If a robot's turning axis runs away, this piece stops it by striking a fixed iron lug, and it should give way before the castings do. It sits upright in a 45 mm bore of the turning frame, 300 mm from the axis; the bore runs from 341 to 455 mm above the mounting face and opens upward onto a free deck. The lug's top is at 262 mm, and other parts of the base reach up to 184 mm beneath the path. An M8 set screw meets the piece at 387 mm. The drive can push with 6 kN m, or 20 kN here, without harm, while a full-speed crash brings about 4 kJ. A bent one must be replaceable on site; 300 a year.

Two loads settle this piece: one that it must survive and one that it must absorb by bending. A plain bar does both. It reaches 115 mm below the bore and overlaps the lug by 36 mm. At its tip 20 kN makes 2.3 kN m, or 258 MPa in 45 mm, well below the roughly 650 MPa at which tempered 42CrMo4 yields. In a crash it should bend by some 20° to take up 4 kJ, which is still to be tested.

It is turned from tempered bar to 44.95 mm, so it drops in by hand. A head of 53 × 8 mm rests on the deck and sets the depth. After a crash the bent end is cut off below the bore, and the rest is drawn upward by an M8 thread, 16 mm deep, in the head. The set screw bears on the plain shank.

CAD program (CadQuery, mm):

```python
"""Stop pin, upright. Its z = 0 is the lower end of the bore, 341 mm above the mounting face."""

import cadquery as cq

PITCH = {3: 0.5, 4: 0.7, 5: 0.8, 6: 1, 8: 1.25, 10: 1.5, 12: 1.75, 16: 2, 20: 2.5, 24: 3}
LEAD_IN = 0.8
SLIP = 0.05
DECK_Z = 455
STOP_Z = 341
STOP_D = 45
STOP_PIN = [-115, (STOP_D - SLIP, DECK_Z - STOP_Z), (53, DECK_Z - STOP_Z + 8)]  # it bends to take up a crash; a bent one is cut off below the bore and drawn out upward
STOP_PULLER = (8, 16)


def tap_drill(size, pitch):
    return round(size - pitch + 0.01, 1)


def tap(body, size, depth, pitch=None):
    """A blind thread in the top face, drilled three pitches deeper."""
    pitch = pitch or PITCH[size]
    return (
        body.faces(">Z").workplane(origin=(0, 0, 0)).hole(size, depth)
        .faces(">Z").workplane(origin=(0, 0, 0)).hole(tap_drill(size, pitch), depth + 3 * pitch)
    )


bottom, (shank_d, shoulder), (head_d, top) = STOP_PIN

shank = (
    cq.Workplane("XY", origin=(0, 0, bottom))
    .circle(shank_d / 2)
    .extrude(shoulder - bottom)
    .faces("<Z")
    .chamfer(LEAD_IN)
)
head = (
    cq.Workplane("XY", origin=(0, 0, shoulder))
    .circle(head_d / 2)
    .extrude(top - shoulder)
    .faces("<Z or >Z")
    .chamfer(LEAD_IN)
)
pin = tap(shank.union(head), *STOP_PULLER)

result = pin
```
